A latch rod, 5 mm thick, runs inside the edge of a tall door from a handle at mid-height to the door's end, about 970 mm away. Cables in a full duct can lean on it with 10 N, and it then bows. We want a support 575 mm from the door's middle.

Take the rod's axis as datum. The door's edge is a flat steel flange whose inner face is 10.3 mm to one side. The door's face is 8.7 mm in front, 1.2 mm thick, and the flange's free edge is 7.3 mm behind. The rod runs in a snap-in plastic bush with a 7.7 mm body, a 12 mm collar and room for 2.4 mm of sheet. Don't stand out behind the door's edge, where the cables are.

Four to a door, two doors a duct: 12,000 a year.

Unsupported over 970 mm, the rod bows 30 mm under 10 N. With a support at 575 mm the longest free length is about 544 mm, and the bow falls to some 5 mm.

The support is a small angle of DC01, stamped in a progressive die and tumbled. It is powder coated together with the door, after welding, as powder would keep the weld current out. Sheet of 2 mm fits the bush's 2.4 mm with powder on both faces. One leg lies across the rod and has an 8 mm hole for the bush. The other is a tab 22 mm high and 12 mm wide, spot welded to the door's edge.

The leg reaches 8 mm past the axis, which carries the 12 mm collar all round. It ends level with the door's free edge, so cables have nothing to catch on, and its free corners are rounded to 3 mm. At the front it stays 0.3 mm off the back of the door's face.

The part in OpenSCAD (millimetres):

```openscad
// Rod guide. Angle with the rod's axis at the origin; its tab is spot welded to the door's edge.

$fn = 96;

T = 1.5;
R = 1.5;  // their sum is the room that the plate leaves for the bend
BEND = R + T;
CORNER = 3;  // free corners of sheet
DOOR_W = 197;
DOOR_D = 16;
CAP_T = 2;
CAP_R = 1;  // the guide's sheet, inside bend radius
DOOR_T = 1.2;
CAP_FRONT = DOOR_T + 0.3;
CAP_TAB = 22;
CAP_TAB_FRONT = 4;
GUIDE_END = 8;
PIN_X = 87;
PIN_D = 8.7;  // rod's axis, from the door's centre line and behind its face
BUSH_HOLE = 8;
GUIDE_EDGE = DOOR_W / 2 - DOOR_T - PIN_X;
GUIDE_EAR = GUIDE_EDGE - BEND - 1;

front = CAP_FRONT - PIN_D;
back = DOOR_D - PIN_D;
outer = CAP_R + CAP_T;  // outside bend radius
eps = 0.01;

// quarter of a circle about the bend's centre, from angle a to angle b
function bend(r, a, b) = let (n = $fn / 4) [
    for (i = [0:n])
        let (t = a + (b - a) * i / n)
        [GUIDE_EDGE - outer + r * cos(t), outer + r * sin(t)]
];

module angle() {
    translate([0, back, 0])
        rotate([90, 0, 0])
            linear_extrude(DOOR_D - CAP_TAB_FRONT)
                polygon(concat(
                    [[0, 0]],
                    bend(outer, -90, 0),
                    [[GUIDE_EDGE, CAP_TAB], [GUIDE_EDGE - CAP_T, CAP_TAB]],
                    bend(CAP_R, 0, -90),
                    [[0, CAP_T]]
                ));
}

module plate() {
    depth = back - front;
    translate([0, back, 0])
        linear_extrude(CAP_T)
            hull() {
                for (y = [-CORNER, CORNER - depth])
                    translate([CORNER - GUIDE_END, y])
                        circle(CORNER);
                translate([0, -depth])
                    square([GUIDE_EAR, depth]);
            }
}

module bush_hole() {
    translate([0, 0, -eps])
        cylinder(d = BUSH_HOLE, h = CAP_T + 2 * eps);
}

difference() {
    union() {
        angle();
        plate();
    }
    bush_hole();
}
```
